The anode of a vacuum gauge head takes 2.2 kV and about 1 mA from a cable plug in air down to a discharge cell in vacuum. Depths count from the plug's seat: the plug's 4 mm pin reaches down to 12 mm; an insulator has a 6.4 mm bore from 2 to 36 mm, whose first 2 mm are a cone, 7.8 mm wide at the mouth, that lets an O-ring in, then a 4.1 mm hole through a floor that ends at 41 mm; the cell lies between 65 and 83 mm, between an earthed roof and an earthed plate, each with a 9 mm hole in its middle. The anode must seal in the 6.4 mm bore, stay put when the plug is pulled, and come out for scouring; 500 a year, at up to 70 °C.

One piece from plug to cell avoids any joint in the vacuum. It is turned from 6.35 mm bar in 304, which withstands the discharge and scouring.

The full diameter fills the insulator's bore for 32 mm, and that long fit keeps the thin end centred. Below the floor's face it steps down to a 4 mm rod, 44 mm long, whose tip stops 3 mm above the earthed plate.

The shoulder rests on the insulator's floor and carries the air's push of about 3 N. An E-clip in a groove of 3.2 mm, right under the floor, holds against the plug's pull.

A groove 2 mm wide with a 4.15 mm root takes a 4 × 1.5 mm O-ring, squeezed by 25%.

The top is drilled 4.2 mm, 12 mm deep, so the plug's pin enters by 8 mm. A plain hole would touch it by chance, so a 4.8 mm groove inside holds a sprung contact band.

CAD program (build123d, mm):

```python
"""Anode pin. One piece from the socket's contact to the rod in the cell.
The rod's tip, 80 mm below the plug's seat, is z = 0, and z runs up to the plug.
NOSE_TOP (the plug's seat), BODY_TOP, CELL_Z, INSULATOR_Z and PIN_Z are heights over the face of the head's vacuum flange."""

from build123d import *

NOSE_TOP = 112
CROWN_H = 2
BODY_TOP = 84
CELL_Z = 29
PIN_SEAL = (4, 1.5)
SQUEEZE = 0.25
PIN_GROOVE = 2
SEAL_LAND = 3
SPIGOT_H = 10
DISC_T = 3
PIN_FLOOR = 5
PIN_D = 6.35
PIN_BORE = 6.4
PIN_RECESS = 2
ROD_D = 4
TIP_GAP = 3
E_CLIP, E_GROOVE = (7, 3.2, 0.6), 0.7
JACK_DEPTH = 12
JACK_BORE = 4.2
BAND_D = 4.8
BAND_GROOVE = 6.2
BAND_DROP = 7
INSULATOR_Z = BODY_TOP - DISC_T - SPIGOT_H
PIN_ROOT = PIN_BORE - 2 * PIN_SEAL[1] * (1 - SQUEEZE)
PIN_Z = CELL_Z + TIP_GAP
PIN_L, ROD_L = NOSE_TOP - CROWN_H - PIN_RECESS - PIN_Z, INSULATOR_Z + PIN_FLOOR - PIN_Z


def turned(*outline):
    """A round body from the corners (diameter, z) of its section."""
    with BuildPart(mode=Mode.PRIVATE) as p:
        with BuildSketch(Plane.XZ):
            Polygon(*[(d / 2, z) for d, z in outline], align=None)
        revolve(axis=Axis.Z)
    return p.part


def ring(outside, bore, height, z=0):
    return turned((bore, z), (outside, z), (outside, z + height), (bore, z + height))


with BuildPart() as p:
    add(turned((0, 0), (ROD_D, 0), (ROD_D, ROD_L), (PIN_D, ROD_L), (PIN_D, PIN_L), (0, PIN_L)))
    chamfer(p.edges().sort_by(Axis.Z)[0], 0.5)
    add(ring(ROD_D, E_CLIP[1], E_GROOVE, ROD_L - PIN_FLOOR - E_GROOVE), mode=Mode.SUBTRACT)
    add(ring(PIN_D, PIN_ROOT, PIN_GROOVE, ROD_L + SEAL_LAND), mode=Mode.SUBTRACT)
    with Locations((0, 0, PIN_L)):
        Hole(JACK_BORE / 2, JACK_DEPTH)
    add(ring(BAND_D, 0, BAND_GROOVE, PIN_L - BAND_DROP), mode=Mode.SUBTRACT)

result = p.part
```
